In the sealed turret of a robot, a small hollow motor spins a mirror above a fixed laser. This part carries the motor inside a round cup.

Positions are from the motor's axis:
- Two posts in the cup, 6 mm across, at ±18.2 mm on one line, take 2.9 mm tapping screws from above.
- Motor: 30 mm diameter, face down on the part, with two M2.5 threads at ±11.5 mm on the same line, 3.6 mm deep. Its screws, 4 mm under the head, come from below.
- Laser lens barrel, 14 mm diameter, passes up through the middle without contact.
- The cup is 43.9 mm across here; leads must pass beside the part.
- Motor and mirror weigh under 60 g; torque 0.015 N m at most.
- Dry air inside.

Needed: 5,000 a year.

Loads are tiny; what counts is a flat seat and holes that stay in line. A flat plate does this, pierced and blanked from 1.5 mm aluminium 5052 strip. One die makes every hole pattern alike, and the plate needs no bending or machining.

The thickness also suits the screws: of their 4 mm, 2.5 mm enter the motor, short of the 3.6 mm thread depth.

The outline is 43 × 24 mm with 11 mm corners. Lengthwise it just fits the 43.9 mm cup. Across, it leaves about 10 mm on each side for leads.

The middle hole is 15 mm, 0.5 mm clear of the lens barrel all round. The outer holes are 3.3 mm at ±18.2 mm, the motor's 2.9 mm at ±11.5 mm. At least 2.5 mm of metal remains between neighbouring holes, and 1.65 mm at the ends.

The part in build123d (millimetres):

```python
"""Motor plate."""

from build123d import *

clearance = {2.5: 2.9, 2.9: 3.3, 3: 3.4, 3.5: 3.9, 4.2: 4.6}
motor_plate_t = 1.5
ranger_lens_d = 14
plate_screw_r = 18.2
stator_screw_r = 11.5
motor_plate_size, motor_plate_corner = (24, 43), 11
motor_plate_holes = [(ranger_lens_d + 1, 0)] + [(clearance[d], side * r) for d, r in ((2.9, plate_screw_r), (2.5, stator_screw_r)) for side in (-1, 1)]

with BuildPart() as plate:
    with BuildSketch():
        RectangleRounded(*motor_plate_size, motor_plate_corner)
        for d, y in motor_plate_holes:
            with Locations((0, y)):
                Circle(d / 2, mode=Mode.SUBTRACT)
    extrude(amount=motor_plate_t)

result = plate.part
```
